This is the motor-side half of a two-part reduction gearbox in a small vehicle's rear axle. Measure from the joint plane and the wheel axis; x runs to the motor's axis, y square to it and downward, and both bolt squares lie along them.

- Parallel axes: layshaft at 48.75 mm, motor at 87.95 mm, in one line rising 25°.
- Gear tips turn at radii of 40.1 mm (wheel axis), 35 mm (layshaft) and 5.8 mm (motor), up to 3, 32 and 34 mm from the joint.
- Bearings of 37 × 7 mm (wheel axis) and 28 × 8 mm (layshaft) start at 34 mm. Their outer rings must slide. A 20 mm half shaft turns through the end on the wheel axis; its circlip sweeps 28 mm.
- Motor and axle tube seat at 48 mm. Motor: 40 mm pilot, M6 on a 64 mm square. Tube: 53 mm spigot 3 mm long, M6 on a 52 mm square, 4 mm dowel at (−30, 14).
- Tooth force up to 2,950 N; bending at the tube 78 Nm, twist 115.
- Holds soft grease; spray outside.
- Nothing more than 52 mm below the wheel axis.
- 100 a year.

The gears need parallel axes at exact distances, so I want every bearing seat cut in one setting. That decides a block of 6061-T6 milled and bored from the joint face. At 100 a year a casting would need a tool and the same boring afterwards.

The cavity is three joined circles of 42, 37 and 22 mm radius, which leaves about 2 mm round the two large gears. Walls are 5 mm, so the case reaches 47 mm below the axis. The end is 14 mm thick. It holds the bearing seats from inside and the tube's recess from outside, with 4 mm left between them. The seats are 0.01 mm over the rings, so these can slide.

A 12 mm thick square flange backs the motor. Five M5 threads and two 5 mm dowels, in lugs round the rim, join and align the halves. The tube's M6 threads and two of the motor's open into the grease and need sealing threadlocker. The joint, motor and tube faces have no groove or gasket, and bare they would let grease out and spray in. So each gets an unbroken bead of oil-resistant silicone sealant, run between the opening and the screws, when the case is put together. It cures before the grease goes in. Anaerobic sealant would hardly cure between the anodised case and the painted motor and tube flange.

The model, in build123d:

```python
"""Gear case. The origin is where the wheel axis meets the joint plane. Z points to the motor's seat and X to the motor's axis; as fitted, X rises 25 degrees and Y points downward. The joint, motor and tube faces are plain, and sealed with silicone."""

import math
from functools import cache
from build123d import *

CUT = Mode.SUBTRACT
SIDES = (1, -1)
Z = Vector(0, 0, 1)
CASE_HALF = 48
CAVITY = 34
CASE_WALL = 5
CROWN = (1.5, 52, -0.3)
PINION = (1.5, 13, 0.3)
WHEEL = (0.8, 86, -0.3)
MOTOR_PINION = (0.8, 12, 0.3)
LAY_U = CROWN[0] * (CROWN[1] + PINION[1]) / 2
MOTOR_U = LAY_U + WHEEL[0] * (WHEEL[1] + MOTOR_PINION[1]) / 2
CHAMBERS = ((0, 42), (LAY_U, 37), (MOTOR_U, 22))  # centre and radius round crown, wheel and motor pinion
CASE_SCREWS, CASE_DOWELS = ((-47, 8), (-20, -43), (45, -44), (45, 44), (116, 0)), ((-41, -24), (88, 30))
MOTOR_FLANGE = 80
MOTOR_HOLES = 64
MOTOR_PILOT = 40
TUBE_HOLES = 52
TUBE_SPIGOT = 53
TUBE_PILOT = 3
PRESS = 0.02
SLIP = 0.01
LEAD_IN = 0.5
WAVE_T = 1
FLANGE_DOWEL = (-30, 14)


def outline(corners, inset=0):
    """A closed wire through corners (u, v) or (u, v, radius). Inset moves a convex outline inward."""
    points, ends, edges = [Vector(c[0], c[1]) for c in corners], [], []
    for k, corner in enumerate(corners):
        a, b = (points[k - 1] - points[k]).normalized(), (points[(k + 1) % len(points)] - points[k]).normalized()
        half, middle = math.radians(a.get_angle(b)) / 2, (a + b).normalized()
        p, r = points[k] + middle * (inset / math.sin(half)), corner[2] - inset if corner[2:] and corner[2] else 0
        ends.append((p + a * (r / math.tan(half)), p + middle * (r / math.sin(half) - r), p + b * (r / math.tan(half)), r))
    for (start, middle, end, r), following in zip(ends, ends[1:] + ends[:1]):
        if r:
            edges.append(Edge.make_three_point_arc(start, middle, end))
        if (following[0] - end).length > 1e-6:
            edges.append(Edge.make_line(end, following[0]))
    return Wire(edges)


def box(u0, u1, v0, v1, r=0):
    return [(u0, v0, r), (u1, v0, r), (u1, v1, r), (u0, v1, r)]


def centred(w, h, r=0, u=0, v=0):
    return box(u - w / 2, u + w / 2, v - h / 2, v + h / 2, r)


def rounds(d, spots, start, end, plane=Plane.XY, mode=Mode.ADD):
    """Extrudes circles at spots (u, v) of a plane between two heights above it."""
    extrude([Face(Wire.make_circle(d / 2, Plane(plane.from_local_coords((u, v, start)), plane.x_dir, plane.z_dir))) for u, v in spots], end - start, dir=plane.z_dir, mode=mode)


def holes(d, spots, start, end, plane=Plane.XY):
    rounds(d, spots, start, end, plane, CUT)


def lead_in(d, spots, height, way, plane=Plane.XY):
    """Chamfers the mouths of holes that run from a height along (1) or against (-1) the plane's normal."""
    for mouth in on(plane, spots, height, way):
        cone = Plane.XZ * Face(outline([(0, 0), (d / 2 + LEAD_IN, 0), (d / 2, LEAD_IN), (0, LEAD_IN)]))
        revolve(mouth * cone, Axis(mouth.position, plane.z_dir), mode=CUT)


def grid(w, h, u=0, v=0):
    return [(u + i * w / 2, v + j * h / 2) for i in SIDES for j in SIDES]


def on(plane, spots, height, way=1):
    """Locations at spots of a plane, at a height above it, facing along (1) or against (-1) its normal."""
    return [Plane(plane.from_local_coords((u, v, height)), plane.x_dir, plane.z_dir * way).location for u, v in spots]


ORIGIN = [(0, 0)]


def chambers(wall):
    with BuildSketch() as plan:
        for u, r in CHAMBERS:
            with Locations((u, 0)):
                Circle(r + wall)
        for (a, p), (b, q) in zip(CHAMBERS, CHAMBERS[1:]):
            sin = (p - q) / (b - a)
            rim = [(u + (r + wall) * sin, (r + wall) * math.sqrt(1 - sin ** 2)) for u, r in ((a, p), (b, q))]
            add(Face(outline([(rim[0][0], -rim[0][1]), (rim[1][0], -rim[1][1]), rim[1], rim[0]])))
    return plan.sketch


@cache
def case_plan(motor_flange=False):
    with BuildSketch() as plan:
        add(chambers(CASE_WALL))
        if motor_flange:
            add(Face(outline(centred(MOTOR_FLANGE + 2, MOTOR_FLANGE + 2, 8, MOTOR_U))))
        with Locations(*CASE_SCREWS, *CASE_DOWELS):
            Circle(6.5)
        offset(amount=9)
        offset(amount=-9)  # leaves R9 beside each lug
    return plan.sketch


def case_half(way):
    """The half of the gear case on the +Z (1) or -Z (-1) side of the joint. The outer rings slide in their seats, and wave washers in the cover take up the end play."""
    span, floor, dowel = lambda a, b: sorted((way * a, way * b)), CAVITY + WAVE_T * (way < 0), [(FLANGE_DOWEL[0], way * FLANGE_DOWEL[1])]
    extrude(case_plan(), CASE_HALF, dir=Z * way)
    if way > 0:
        extrude(Pos(0, 0, CASE_HALF) * case_plan(True), CASE_HALF - CAVITY - 2, dir=-Z)
    extrude(chambers(0), CAVITY, dir=Z * way, mode=CUT)
    for u, (_, d, width) in ((0, BEARINGS["6805"]), (LAY_U, BEARINGS["6001"])):
        holes(d + SLIP, [(u, 0)], *span(CAVITY, floor + width))
        lead_in(d + SLIP, [(u, 0)], way * CAVITY, way)
    holes(20, [(LAY_U, 0)], *span(CAVITY, floor + 9))
    holes(32, ORIGIN, *span(CAVITY, CASE_HALF))
    holes(6, grid(TUBE_HOLES, TUBE_HOLES), *span(CAVITY, CASE_HALF))
    for d, spots, mouth, end in ((TUBE_SPIGOT, ORIGIN, CASE_HALF, CASE_HALF - TUBE_PILOT), (4 - PRESS, dowel, CASE_HALF, CASE_HALF - 8), (5 - PRESS * way, CASE_DOWELS, 0, 10)):
        holes(d, spots, *span(mouth, end))
        lead_in(d, spots, way * mouth, way if end > mouth else -way)


@cache
def make_gear_case():
    with BuildPart() as case:
        case_half(1)
        holes(5, CASE_SCREWS, 0, 15)
        holes(MOTOR_PILOT, [(MOTOR_U, 0)], CAVITY, CASE_HALF)
        lead_in(MOTOR_PILOT, [(MOTOR_U, 0)], CASE_HALF, -1)
        holes(6, grid(MOTOR_HOLES, MOTOR_HOLES, MOTOR_U), CAVITY, CASE_HALF)
    return case.part


BEARINGS = {"6001": (12, 28, 8), "6003": (17, 35, 10), "6204": (20, 47, 14), "6805": (25, 37, 7)}

result = make_gear_case()
```
